- Job: keep sunlight and the warm edges of nearby sheets out of a camera radiator's view on a comet impactor. The radiator must look only forward, into space.
- Datum: centre of the radiator's straight edge, on its front face.
- Radiator: a half disc of radius 106.5 mm, 10 mm thick. Its round edge has M3 threads at mid-thickness, 15°, 90° and 165° round from the straight edge.
- Room: a half-round opening of radius 110 mm through three sheets. The foremost sheet's outer face is 89 mm in front of the datum.
- Straight side: the camera's baffle, a flat black wall 180 mm wide and fixed to the deck, stands 6 mm off the radiator's straight edge and reaches 92 mm in front of the datum. Beside it, at one end, the sheets' cut edges run flush with the straight edge for 25 mm.
- Launch at 7.5 g, then vacuum. What shows at the front must not react with cometary water or crowd its spectrum.
- One a year.

The shade is a half cylinder round the radiator's curved side, with a flat wall along the straight edge. I make it from 1.5 mm copper, which suits the comet chemistry.

With the half cylinder alone, the radiator would see the baffle's wall on the straight side, up to 92 mm high, and 25 mm of the sheets' cut edges. So a flat wall of 1.5 mm copper, 213 mm wide and 97 mm high, stands there in front of the radiator's face and reaches as far forward as the half cylinder. It is 2 mm in from the straight edge, to clear the sheets, and so 8 mm off the baffle; at 7.5 g it bows about 0.8 mm, if its ends are taken as hinged.

A 12 mm flange at each end of the wall lies on the inside of the half cylinder, held by three 3 mm copper rivets that are flush outside. I drill for them with both pieces on the radiator, so that the wall stands on its face without a gap. With the wall in it, the shade slides onto the radiator from the front, clear of the screw heads on its face.

The radiator's 10 mm thick straight edge and the 2 mm of its face outside the wall still look at the baffle, 213 × 12 mm or 14% of the face's area, so I ask the radiator's designer to cover them with self-adhesive copper foil.

Rolled to 106.5 mm inside, the half cylinder lies on the radiator's edge, which holds it round. Its outside radius of 108 leaves 2 mm to the sheets' opening. It is 107 mm long: 10 cover the radiator's edge, and the front stands 8 mm proud of the foremost sheet, so that on this side the radiator cannot see the sheets' cut edges.

One shade needs no tooling: the half cylinder is a laser-cut strip of about 337 × 107 mm (π × 107.25 for its length), rolled and then drilled. Three 3.4 mm holes, 5 mm from the rear edge, meet the radiator's threads. The wall is a second strip of about 232 × 97 mm (213 + 2 × 12, less 2.5 for each bend of 1.5 mm inside), whose flanges are bent and then curved to fit the half cylinder.

The model, in build123d:

```python
"""Shade. The origin is on the half cylinder's axis, at its front edge. Z runs to the rear, and the brief's datum lies at z = 97.

FACE_Z, SHADE_Z and RADIATOR_Z count from a plane 37 mm in front of the origin.
"""

import math
from collections import namedtuple
from build123d import *

FACE_Z = 148
SHADE_R = 108
SHADE_T = 1.5
SHADE_Z = 37
RADIATOR_T = 10
RADIATOR_GAP = 4
WALL_IN = 2  # from the radiator's straight edge, to clear the sheets beside it
WALL_FLANGE = 12
Metric = namedtuple("Metric", "pitch clear cap key button dome flats nut")
M = {
    3: Metric(0.5, 3.4, 5.5, 2.5, 5.7, 1.65, 5.5, 2.4),
    4: Metric(0.7, 4.5, 7, 3, 7.6, 2.2, 7, 3.2),
    5: Metric(0.8, 5.5, 8.5, 4, 9.5, 2.75, 8, 4.7),
    6: Metric(1, 6.6, 10, 5, 10.5, 3.3, 10, 5.2),
    8: Metric(1.25, 9, 13, 6, 14, 4.4, 13, 6.8),
    10: Metric(1.5, 11, 16, 8, 17.5, 5.5, 16, 8.4),
    16: Metric(2, 17.5, 24, 14, 28, 8.8, 24, 14.8),
}
UNDER = (Align.CENTER, Align.CENTER, Align.MAX)
UPRIGHT = Plane((0, 0, 0), x_dir=(0, 1, 0), z_dir=(1, 0, 0)).location  # z outward, y up


def facing(azimuth, r=0, aside=0, z=0):
    """A frame whose x points outward at that azimuth."""
    return Rot(0, 0, azimuth) * Pos(r, aside, z)


def drill(places, d, depth):
    """Holes that go in along each place's -z."""
    with Locations(*places):
        Cylinder(d / 2, depth, align=UNDER, mode=Mode.SUBTRACT)


def beyond(edge, angle, radius, t):
    """Where a sheet goes on after a bend. An edge has x along it, y out of the sheet, and the metal from z = 0 to t."""
    axis = t + radius if angle > 0 else -radius
    return edge * Pos(0, 0, axis) * Rot(angle, 0, 0) * Pos(0, 0, -axis)


def fold(edge, width, angle, radius, t):
    """Adds a bend at an edge, upward if the angle is positive, and gives the frame of the flange."""
    section = edge * Plane.XZ.location * Pos(0, t / 2) * Face.make_rect(width, t)
    axis = Axis((0, 0, t + radius if angle > 0 else -radius), (math.copysign(1, angle), 0, 0)).located(edge)
    revolve(section, axis, abs(angle))
    return beyond(edge, angle, radius, t)


RADIATOR_R, RADIATOR_Z = SHADE_R - SHADE_T, FACE_Z - RADIATOR_GAP - RADIATOR_T
SHADE_SCREWS = [facing(a, SHADE_R, 0, RADIATOR_Z + RADIATOR_T / 2) * UPRIGHT for a in (195, 270, 345)]

height = RADIATOR_Z + RADIATOR_T - SHADE_Z
with BuildPart() as shade:
    fold(Plane((-SHADE_R, 0, height / 2), x_dir=(0, 0, 1), z_dir=(1, 0, 0)).location, height, 180, RADIATOR_R, SHADE_T)
    # The flat wall and its flanges. Riveted flush, they are drawn as one with the half cylinder, and their bends square
    with BuildSketch():
        Circle(SHADE_R - SHADE_T / 2)
        Circle(RADIATOR_R - SHADE_T, mode=Mode.SUBTRACT)
        with Locations((0, -WALL_IN)):
            Rectangle(2 * SHADE_R, 2 * SHADE_R, align=(Align.CENTER, Align.MIN), mode=Mode.SUBTRACT)
        with Locations((0, -WALL_IN - WALL_FLANGE)):
            Rectangle(2 * SHADE_R, 2 * SHADE_R, align=(Align.CENTER, Align.MAX), mode=Mode.SUBTRACT)
        with Locations((0, -WALL_IN)):
            Rectangle(2 * RADIATOR_R, SHADE_T, align=(Align.CENTER, Align.MAX))
    extrude(amount=RADIATOR_Z - SHADE_Z)  # back to the radiator's face
    drill([Pos(0, 0, -SHADE_Z) * p for p in SHADE_SCREWS], M[3].clear, 3)

result = shade.part
```
